- Closes the outer side of a robot's wheel motor and carries one of its bearings. z runs outward from the wheel's middle.
- Hub: face at z = 24.5, register 119 H7 going in to z = 18, eight M3 threads on a 125 mm circle. The cover must also hold the tyre's side, out to radius 69.
- Bearing 17 x 35 x 10, z = 9 to 19, outer ring turning: 488 N, tripled on sills.
- Fixed coils: radius 34 to 49, up to z = 19.5.
- Fixed encoder: radius 8.3, up to z = 30.6. It reads a magnet in a 10.025 x 2.5 mm bush, whose near face belongs at z = 31.5 on the axis.
- Room outward to z = 46.5.
- IP65, with 0.3 bar inside when hot; O-ring cord 1.5 mm.
- 20,000 a year.

The bearing sits deep inside the coils, so it needs a tall boss, about 25 mm long, from a cover that ends at z = 37. Die-cast A380 gives boss, ribs and thin wall in one shot; seats, spigot and flange face are then turned.

The load tries to tilt the boss. Eight ribs, 2 mm thick, brace it: they reach in to z = 27 at the rim and z = 20 at the boss, and still clear the coils by about 3 mm.

The bearing's seat is 34.97 mm, a press fit, because the load turns relative to that ring. About 90 K warmer, when the air inside reaches 0.3 bar, the aluminium has outgrown the steel ring by the whole 0.03 mm of the fit, so the ring must be bonded in with retaining compound as well. The 118.98 mm spigot centres the cover, and its groove squeezes the O-ring to 1.2 mm. Beyond the bearing, a pocket of radius 15.5 clears the encoder. A small boss in its floor takes the magnet's bush on the axis.

The flange, 140.6 mm across, overlaps the tyre's side. The screw heads sit in pockets in the coned rim.

The part in CadQuery (millimetres):

```python
"""Blind cover."""

import math
import cadquery as cq

HUB_Z = 24.5  # its two faces
HUB_BORE_R = 59.5
SCREWS, SCREW_R = 8, 62.5
SCREW_HOLE_D = 3.4
CAST_STOCK = 0.5
CORE_DRAFT = 3
CAST_FILLET = 1
LEAD_IN = 0.5
COVER_R = 70.3
COVER_EDGE = 2
COVER_EDGE_R = 1
KNEE_R, KNEE_Z, KNEE_FILLET = 50, 37, 15
DOME_Z = 38
SEAT_D, SEAT_Z = 6.4, 28  # the screw heads' seats
SPIGOT_PLAY, SPIGOT_BORE_R, SPIGOT_Z = 0.02, 56.5, 19  # the spigots set the two bearings in line and the air gap even
ORING_Z = 22
ORING_GROOVE_R, ORING_GROOVE_W = 58.3, 2
RIB_T, RIB_Z, RIB_FILLET = 2, 27, 0.8
BLIND_RIB_Z = 20  # the blind cover's ribs deepen toward its tall boss
BOSS_WALL = 3.5
BLIND_BEARING, BLIND_BEARING_Z = (17, 35, 10), -19  # 6003; its outer face, with z counted inward here only: the cover's seat ends at z = 19
BLIND_PRESS = 0.03
ENCODER_POCKET_R, BLIND_WALL = 15.5, 2.5
BUSH_D = 10
BUSH_BOSS_H = 3
SENSE_MAGNET_H = 2.5
SPIGOT_R = HUB_BORE_R - SPIGOT_PLAY / 2
BLIND_SEAT_R = (BLIND_BEARING[1] - BLIND_PRESS) / 2
BLIND_FLOOR_Z = KNEE_Z - BLIND_WALL
BLIND_MOUTH_Z, BUSH_Z = -BLIND_BEARING_Z - BLIND_BEARING[2], BLIND_FLOOR_Z - BUSH_BOSS_H  # in the blind cover
PARTING_Z = HUB_Z - CAST_STOCK
CONE_SLOPE = (KNEE_Z - HUB_Z - COVER_EDGE) / (COVER_R - KNEE_R)
CORE_SLOPE = math.tan(math.radians(CORE_DRAFT))


def section(corners):
    """A half section in the XZ plane through (r, z) corners; a third number rounds that corner."""
    points = [c[:2] for c in corners]
    sketch = cq.Sketch().polygon([*points, points[0]])
    for r, z, radius in (c for c in corners if len(c) == 3):
        sketch = sketch.reset().vertices(cq.selectors.NearestToPointSelector((r, z, 0))).fillet(radius)
    return cq.Workplane("XZ").placeSketch(sketch.reset())


def turned(corners):
    """The half section turned about the Z axis."""
    return section(corners).revolve(360, (0, 0, 0), (0, 1, 0))


def cover_casting(top, inside, wall, boss_r, rib_z):
    """The cover as cast: coned rim, spigot, ribs and screw seats. top and inside are the middle's outer and inner corners; the ribs reach rib_z at the boss."""
    spigot_end = SPIGOT_Z - CAST_STOCK
    root_z = KNEE_Z - wall * math.hypot(1, CONE_SLOPE) - (SPIGOT_BORE_R - 0.6 - KNEE_R) * CONE_SLOPE
    root_r = SPIGOT_BORE_R - (root_z - spigot_end) * CORE_SLOPE
    rim = [(KNEE_R - wall / 4, KNEE_Z - wall, KNEE_FILLET - wall), (root_r, root_z, CAST_FILLET), (SPIGOT_BORE_R, spigot_end), (SPIGOT_R + CAST_STOCK - 0.2, spigot_end),
           (SPIGOT_R + CAST_STOCK + 0.1, PARTING_Z, CAST_FILLET), (COVER_R, PARTING_Z), (COVER_R - 0.1, HUB_Z + COVER_EDGE, COVER_EDGE_R), (KNEE_R, KNEE_Z, KNEE_FILLET)]
    body = turned([*top, *inside, *rim])
    ribs = (
        cq.Workplane("XY", origin=(0, 0, rib_z))
        .polarArray((boss_r + SPIGOT_BORE_R) / 2, 180 / SCREWS, 360, SCREWS)
        .rect(SPIGOT_BORE_R - boss_r + 2, RIB_T)
        .extrude(DOME_Z - rib_z, taper=-CORE_DRAFT)
        .intersect(turned([(boss_r - 2, rib_z), (SPIGOT_R - 1, RIB_Z), (SPIGOT_R - 1, root_z), (KNEE_R, KNEE_Z - 1.5), (0, KNEE_Z - 1), (0, rib_z)]))
    )

    def at_rib_root(edge):
        """True for an edge where a rib meets the body."""
        middle = cq.Vertex.makeVertex(*edge.positionAt(0.5).toTuple())
        return all(part.val().distance(middle) < 1e-3 for part in (body, ribs))

    seat = cq.Solid.makeCone(SEAT_D / 2, SEAT_D / 2 + 6 * math.tan(math.radians(CORE_DRAFT + 2)), 6)
    seats = (
        cq.Workplane("XY", origin=(0, 0, SEAT_Z))
        .polarArray(SCREW_R, 0, 360, SCREWS)
        .eachpoint(lambda loc: seat.moved(loc), True)
    )
    return body.union(ribs).edges().filter(at_rib_root).fillet(RIB_FILLET).cut(seats)


def machined_cover(casting, cuts):
    """Faces the flange, turns the spigot with its O-ring groove, drills the screw holes, and makes the cover's own turned cuts."""
    low, high = ORING_Z - ORING_GROOVE_W / 2, ORING_Z + ORING_GROOVE_W / 2
    spigot = [(SPIGOT_BORE_R - 1, SPIGOT_Z), (SPIGOT_R - LEAD_IN, SPIGOT_Z), (SPIGOT_R, SPIGOT_Z + LEAD_IN), (SPIGOT_R, low), (ORING_GROOVE_R, low), (ORING_GROOVE_R, high),
              (SPIGOT_R, high), (SPIGOT_R, HUB_Z), (COVER_R + 1, HUB_Z), (COVER_R + 1, SPIGOT_Z - 1), (SPIGOT_BORE_R - 1, SPIGOT_Z - 1)]
    cover = casting
    for cut in (spigot, *cuts):
        cover = cover.cut(turned(cut))
    holes = cq.Workplane("XY").polarArray(SCREW_R, 0, 360, SCREWS).circle(SCREW_HOLE_D / 2).extrude(DOME_Z)
    return cover.cut(holes)


def blind_cover_casting():
    bore_r, bush_r = BLIND_SEAT_R, BUSH_D / 2
    mouth, floor, pocket = BLIND_MOUTH_Z - CAST_STOCK, -BLIND_BEARING_Z - CAST_STOCK, BUSH_Z + SENSE_MAGNET_H - CAST_STOCK
    top = [(0, KNEE_Z)]
    inside = [(0, pocket), (bush_r - 0.6, pocket, 0.8), (bush_r - 0.3, BUSH_Z), (bush_r + 2, BUSH_Z), (bush_r + 2.35, BLIND_FLOOR_Z, CAST_FILLET),
              (ENCODER_POCKET_R - (BLIND_FLOOR_Z - floor) * CORE_SLOPE, BLIND_FLOOR_Z, CAST_FILLET), (ENCODER_POCKET_R, floor), (bore_r - 0.3 - (floor - mouth) * CORE_SLOPE, floor, 0.8),
              (bore_r - 0.3, mouth), (bore_r + BOSS_WALL - 1, mouth), (bore_r + BOSS_WALL, BLIND_FLOOR_Z, CAST_FILLET)]
    return cover_casting(top, inside, BLIND_WALL, bore_r + BOSS_WALL - 0.5, BLIND_RIB_Z)


bore_r, bush_r = BLIND_SEAT_R, BUSH_D / 2
mouth, floor = BLIND_MOUTH_Z, -BLIND_BEARING_Z
bore = [(0, mouth - 1), (bore_r + 2 * BOSS_WALL, mouth - 1), (bore_r + 2 * BOSS_WALL, mouth), (bore_r + LEAD_IN, mouth), (bore_r, mouth + LEAD_IN), (bore_r, floor), (0, floor)]
pocket = [(0, BUSH_Z), (bush_r + 0.3, BUSH_Z), (bush_r, BUSH_Z + 0.3), (bush_r, BUSH_Z + SENSE_MAGNET_H), (0, BUSH_Z + SENSE_MAGNET_H)]

result = machined_cover(blind_cover_casting(), [bore, pocket])
```
